A small waterjet needs a removable liner round its impeller. Four a year. Positions are along the shaft from the transom face, minus being forward.

- Impeller: 50 mm across, from –61 to –39, 8,800 rpm.
- The liner slides in from aft into a plastic duct bored 60.06 mm from 0 to –60, then 56.06 mm to –72.5. The duct's face at 0 has M4 inserts on a 72 mm circle, at 45° to upright.
- Behind it a stator flange takes the same four screws and centres on a spigot 54.96 mm across, 2.8 mm long.
- Cooling water is to be tapped behind the impeller and delivered to a port in the top of the duct at –29.
- Fresh water at 0.6 bar; no leak into the hull.
- Full astern puts 180 N on the stator.

The impeller's tip gap decides this part. Plastic moves with water and heat, so the liner is turned from aluminium, with a 50.6 mm bore that leaves 0.3 mm all round.

The outside steps from 60 to 56 mm, so the fore O-ring passes freely through the larger bore and meets its own seat only at the end. Grooves 1.1 mm deep squeeze the 1.5 mm cord by about a quarter. The wall is 4.7 mm in the barrel and still 1.6 mm under the fore groove.

An 84 mm flange, 6 mm thick, is the only stop; the nose stays 0.5 mm clear of the duct. A 55 mm recess, 3 mm deep in its after face, centres the stator on the same axis as the bore.

A 4 mm hole at –29 feeds a groove 6 mm wide and 1 mm deep between the two O-rings. Water reaches the port through it without passing either seal.

The part in FreeCAD (millimetres):

```python
"""Impeller casing, about the shaft: z runs aft from the transom face, and y points up."""

import math
import FreeCAD as App
import Part
from FreeCAD import Vector

CLEAR_4 = 4.5
IMPELLER_D = 50
TIP_GAP = 0.3
PUMP_BORE = IMPELLER_D + 2 * TIP_GAP
CASING_X, CASING_D, SPIGOT_D, SPIGOT_L = -72, 60, 56, 12
FLANGE_D, FLANGE_T, FLANGE_PCD, FLANGE_CLOCK = 84, 6, 72, 45  # 4 x M4
PILOT_D, PILOT_L = 55, 3
ORING_DEPTH = 1.1
ORING_GROOVE = 2
COLLAR_L = 20
TAP_X = -29
TAP_HOLE = 4
GALLERY = (6, 1)


def turned(profile):
    """A body of revolution about z, from its corners (radius, z)."""
    points = [Vector(r, 0, z) for r, z in profile]
    face = Part.Face(Part.makePolygon(points + points[:1]))
    return face.revolve(Vector(0, 0, 0), Vector(0, 0, 1), 360)


LEAD_IN = 0.5
FLANGE_HOLES = [(FLANGE_PCD / 2 * math.cos(a), FLANGE_PCD / 2 * math.sin(a)) for k in range(4) for a in [math.radians(FLANGE_CLOCK + 90 * k)]]


def o_ring_grooves(part_d, places):
    """The rings that O-ring grooves take out of a diameter."""
    grooves = []
    for z in places:
        base = Vector(0, 0, z - ORING_GROOVE / 2)
        ring = Part.makeCylinder(part_d / 2 + 1, ORING_GROOVE, base)
        grooves.append(ring.cut(Part.makeCylinder(part_d / 2 - ORING_DEPTH, ORING_GROOVE, base)))
    return Part.makeCompound(grooves)


CASING_OUTSIDE = [(SPIGOT_D / 2 - LEAD_IN, CASING_X), (SPIGOT_D / 2, CASING_X + 1), (SPIGOT_D / 2, CASING_X + SPIGOT_L), (CASING_D / 2, CASING_X + SPIGOT_L + 4), (CASING_D / 2, 0), (FLANGE_D / 2 - LEAD_IN, 0), (FLANGE_D / 2, LEAD_IN), (FLANGE_D / 2, FLANGE_T)]
CASING_INSIDE = [(PILOT_D / 2 + LEAD_IN, FLANGE_T), (PILOT_D / 2, FLANGE_T - LEAD_IN), (PILOT_D / 2, FLANGE_T - PILOT_L), (PUMP_BORE / 2, FLANGE_T - PILOT_L), (PUMP_BORE / 2, CASING_X)]
SPIGOT_RING_X = CASING_X + 6
CASING_RING_X = -COLLAR_L / 2


def sleeve(outside, bore, z0, z1):
    return turned([(bore / 2, z0), (outside / 2, z0), (outside / 2, z1), (bore / 2, z1)])


casing = turned(CASING_OUTSIDE + CASING_INSIDE)
casing = casing.cut(o_ring_grooves(SPIGOT_D, [SPIGOT_RING_X]))
casing = casing.cut(o_ring_grooves(CASING_D, [CASING_RING_X]))
for x, y in FLANGE_HOLES:
    casing = casing.cut(Part.makeCylinder(CLEAR_4 / 2, FLANGE_T + 2, Vector(x, y, -1)))
# groove and hole for the cooling water
casing = casing.cut(sleeve(CASING_D + 2, CASING_D - 2 * GALLERY[1], TAP_X - GALLERY[0] / 2, TAP_X + GALLERY[0] / 2))
casing = casing.cut(Part.makeCylinder(TAP_HOLE / 2, CASING_D, Vector(0, 0, TAP_X), Vector(0, 1, 0)))

result = casing
Part.show(result)
```
